A hydropneumatic cylinder helps to hold up a robot's arm, and it swings on this piece. Take the crossing of the cylinder's axis and the pivot axis as zero. Two fixed 40 mm pins face each other on the pivot axis, with shoulders 65.2 mm out on each side; they reach 19 mm further in, into plain bushes 44 mm outside and 20 mm long. The cylinder's tube, 80 mm outside, passes through; its larger shoulder bears 45 mm ahead and a cap bears 45 mm behind. Four M12 screws on a 96 mm square, parallel to the tube, draw the cylinder's head towards this piece. The pull reaches 50 kN at 195 bar, in a dusty, splashed cell. Yearly need: 1,000.

All the cylinder's pull passes from four screws into two pins, so the piece is a compact block: 130 mm between the pins, 90 mm along the tube. That leaves 0.2 mm to each shoulder. Each pin takes 25 kN on 40 × 19 mm, or 33 MPa.

Sand-cast ductile iron suits a thick block with a cored hole. It parts across the middle, with 1.5° of draft each way and 3 mm of stock, which the draft thins to 1.8 mm where the pin sides meet the ends. Both ends and both pin sides are milled; the other two sides touch nothing and stay as cast.

The tube's bore is cut to 80 mm right through. The bush seats are 20 mm deep, which leaves 5 mm of iron to that bore. The M12 threads are 26 mm deep, and at the corners they stand well clear of the bush seats.

The model, in CadQuery:

```python
"""Balancer block."""

import cadquery as cq

STOCK = 3  # left on cast faces that are machined
LEAD = 0.5  # lead-in chamfer
PITCH = {3: 0.5, 4: 0.7, 5: 0.8, 6: 1, 8: 1.25, 10: 1.5, 12: 1.75, 16: 2, 20: 2.5, 24: 3}
CYLINDER_TAIL_D = 80
BLOCK_W = 130
BLOCK_L = 90
TIE = 96
PIN_BUSH = 44
PIN_DEEP = 20


def tapped(m, depth):
    """The cutter for a tapped hole, with its mouth at the origin."""
    pitch = PITCH[m]
    core, deep = round(m - pitch - 0.001, 1), depth + 2.5 * pitch
    return (
        cq.Workplane("XZ")
        .polyline([(0, -deep - 0.3 * core), (core / 2, -deep), (core / 2, -depth), (m / 2, -depth), (m / 2, 0), (0, 0)])
        .close()
        .revolve(360, (0, 0), (0, 1))
    )


def balancer_block_outside():
    side = BLOCK_W + 2 * STOCK
    outline = cq.Sketch().rect(side, side).vertices().fillet(12)
    half = cq.Workplane("XY").placeSketch(outline).extrude(BLOCK_L / 2 + STOCK, taper=1.5)
    return half.mirror("XY", union=True)


# ends and pin sides machined flat
block = balancer_block_outside().intersect(cq.Workplane("XY").box(BLOCK_W + 12, BLOCK_W, BLOCK_L))

# cylinder bore with its lead-in
block = (
    block.faces(">Z")
    .workplane(origin=(0, 0, 0))
    .cskHole(CYLINDER_TAIL_D, CYLINDER_TAIL_D + 2 * 0.3, 90)
)

# tie bolt holes
tap = tapped(12, 26).val()
block = block.cut(
    cq.Workplane("XY", origin=(0, 0, BLOCK_L / 2))
    .rarray(TIE, TIE, 2, 2)
    .eachpoint(lambda loc: tap.moved(loc))
)

# pin bush bores
for side in ("<Y", ">Y"):
    block = (
        block.faces(side)
        .workplane(origin=(0, 0, 0))
        .circle(PIN_BUSH / 2)
        .cutBlind(-PIN_DEEP)
    )
    block = block.faces(side).edges("%CIRCLE").chamfer(LEAD)

result = block
```
